As a truck's drive tyre wears, its drive unit has to come down in steps of no more than 2.5 mm. The unit's plate is bolted to two rails, and with a new tyre there is a gap of 9.1 mm between plate and rail, filled on each rail by four equal loose pieces. Four M12 screws pass through them in line, 20, 132, 182 and 230 mm behind the plate's front edge; the plate is 246 mm long. The rail extends 28 mm to one side of that line and 16.4 to the other. A fitter can slacken the screws but not remove them, and reaches the joint only from the front. That makes 2,400 pieces a year, for indoor trucks.

Four equal pieces in 9.1 mm are 2.28 mm each, a stock sheet thickness, so the laser-cut blank needs no machining to size. The load is plain compression, and DC01 is strong enough.

The piece must leave past four screws that stay in place. It is therefore a fork: a slot 13.5 wide starts at the front screw and runs out through the rear end. Slackened, it pulls straight out to the front. The closed end in front of the first screw keeps 13 mm of steel and holds both legs together.

It is as long as the plate, 246, which supports the plate at every screw. A width of 32 stays within the rail's narrow side and leaves legs of 9.25. Tumbling takes off the burrs, which would otherwise add up in the stack, and zinc keeps the faces from rusting together.

CAD program (build123d, mm):

```python
"""Wear shim. A fork round the drive plate's screws: it pulls out to the front when they are slackened.
The screws' line is x = 0; y = 0 lies 122 behind the plate's front edge, and +y points to the rear."""

from build123d import *

T2 = 2.28
CLEAR = {3: 3.4, 4: 4.5, 5: 5.5, 6: 6.6, 8: 9, 10: 11, 12: 13.5}  # ISO 273 clearance holes
DECK_Y = (-122, 124)
DECK_SCREW_Y = (-102, 10, 60, 108)
WEAR_SHIM_W = 32
ON_FLOOR = (Align.CENTER, Align.CENTER, Align.MIN)
CUT = Mode.SUBTRACT


def block(size, place=Location(), corner=0, mode=Mode.ADD):
    """A block that stands on place, with its upright edges rounded."""
    with BuildSketch(Plane(place)) as outline:
        RectangleRounded(*size[:2], corner) if corner else Rectangle(*size[:2])
    extrude(outline.sketch, amount=size[2], mode=mode)


def holes(d, spots, depth, place=Location()):
    """Holes at spots of place, from its face along its z."""
    with Locations(*[place * Pos(*spot) for spot in spots]):
        Cylinder(d / 2, depth, align=ON_FLOOR, mode=CUT)


front, back = DECK_Y
with BuildPart() as part:
    block((WEAR_SHIM_W, back - front, T2), Pos(0, (front + back) / 2), 4)
    holes(CLEAR[12], [(0, DECK_SCREW_Y[0])], T2)
    block((CLEAR[12], back - DECK_SCREW_Y[0], T2), Pos(0, (back + DECK_SCREW_Y[0]) / 2), mode=CUT)

result = part.part
```
